This part clamps a ceramic onto its O-ring and carries the cable connector of a vacuum gauge. Heights are from the rear pole's top face, on which it must stop.

- Rear pole: pilot Ø24.95, standing 1.1 above a step; four M4 threads on Ø19, at 45° to the axes.
- Ceramic: Ø11.95, top at 3.5, then a copper washer, Ø11.8 / Ø8, up to 4.0.
- Connector insulator: Ø6.55, with a Ø9.5 collar from 6.1 to 7.5.
- Connector shell: hub Ø9.95 from 7.5 to 11, and a flat base Ø28.5 resting at 11. Its two M4 screws, 20 apart on the X axis, reach down to 5.5.
- A magnet unit with a Ø29.2 bore slides over everything.

Gas can push the ceramic up with 90 N. The cable pulls 30 N sideways, 54 above the shell's seat. The part is in air and is baked at 150 °C.

The connector's base rests flat on top, so the clamp screws must vanish. Their heads go into Ø7.5 counterbores 6 deep, which leaves 5 mm of metal under them.

I turn the part from 304, which needs no plating and takes no flux from the pole. Ø28.5 leaves the magnet unit 0.35 mm a side. A Ø25 recess 1 deep drops over the pilot and stops on its top, with 0.1 left at the outer step.

The Ø12.2 pocket ends at 4.0, so the stop sets the squeeze of the seal. Pocket depth and stop face are cut in one chucking. The connector's Ø10 seat ends at 6.0, 0.1 clear of the collar. The shelf between is 2 mm thick; 90 N shears it at the Ø10 seat's wall with at most 90 / (π x 10 x 2) = 1.4 MPa.

Two M4 threads 8 deep take the connector's screws. The foot has a 30° bevel.

CAD program (CadQuery, mm):

```python
"""Pressure piece. Its foot is at z = 0, which is 1 mm below the rear pole's top face.

The constants that end in _Z are heights over the gauge's flange face.
"""

import math
import cadquery as cq

EDGE, FINE_EDGE = 0.3, 0.1  # edge breaks
M4 = 4
M4_CORE = 3.3
M4_CLEAR = 4.5
SEAM_Z = 44.5
SKIRT_H = 1.5
POLE_H = 10.5
PILOT_D = 25
PILOT_H = 1
SEAT_H = 5
CLAMP_PCD, CLAMP_SCREWS, PATTERN_START = 19, 4, 45
SEAL_GAP = 1.5
CUSHION_BORE = 8
CUSHION_T = 0.5
CERAMIC_H = 7
CAP_D, CAP_H, CAP_CHAMFER = 28.5, 12, 0.5
CAP_BEVEL_H, CAP_BEVEL = 1.5, 30
SINK_D, SINK_H = 7.5, 6  # counterbores
POCKET_D = 12.2  # clear of the ceramic
HUB_SEAT_D, HUB_SEAT_H, CAP_THREAD_L = 10, 5, 8
BASE_PCD = 20
POLE_Z = SEAM_Z + SKIRT_H
CAP_Z = POLE_Z + POLE_H - PILOT_H
SEAT_Z = POLE_Z + POLE_H - SEAT_H
CERAMIC_Z = SEAT_Z + SEAL_GAP
CUSHION_Z = CERAMIC_Z + CERAMIC_H
POCKET_H = CUSHION_Z + CUSHION_T - CAP_Z


def boss(d, z0, z1):
    """A cylinder on the axis, between two heights."""
    return cq.Workplane("XY", origin=(0, 0, z0)).circle(d / 2).extrude(z1 - z0)


def rims(body, *circles):
    """The circular edges at each (diameter, height)."""
    return body.edges("%CIRCLE").filter(
        lambda edge: any(math.dist((2 * edge.radius(), edge.Center().z), circle) < 0.001 for circle in circles)
    )


foot = CAP_D / 2 - CAP_BEVEL_H * math.tan(math.radians(CAP_BEVEL))
cap = (
    cq.Workplane("XZ")
    .polyline([(0, 0), (foot, 0), (CAP_D / 2, CAP_BEVEL_H), (CAP_D / 2, CAP_H), (0, CAP_H)])
    .close()
    .revolve(360, (0, 0, 0), (0, 1, 0))
    .cut(boss(CUSHION_BORE, 0, CAP_H))
    .cut(boss(PILOT_D, 0, PILOT_H))
    .cut(boss(POCKET_D, 0, POCKET_H))
    .cut(boss(HUB_SEAT_D, CAP_H - HUB_SEAT_H, CAP_H))
)
cap = rims(cap, (CAP_D, CAP_H)).chamfer(CAP_CHAMFER)
cap = rims(cap, (POCKET_D, PILOT_H), (HUB_SEAT_D, CAP_H)).chamfer(EDGE)
cap = rims(cap, (PILOT_D, 0)).chamfer(FINE_EDGE)

top = cq.Workplane("XY", origin=(0, 0, CAP_H))
cap = (
    cap.copyWorkplane(top)
    .polarArray(CLAMP_PCD / 2, PATTERN_START, 360, CLAMP_SCREWS)
    .cboreHole(M4_CLEAR, SINK_D, SINK_H)
    .copyWorkplane(top)
    .polarArray(BASE_PCD / 2, 0, 360, 2)
    .cboreHole(M4_CORE, M4, CAP_THREAD_L)
)

result = cap
```
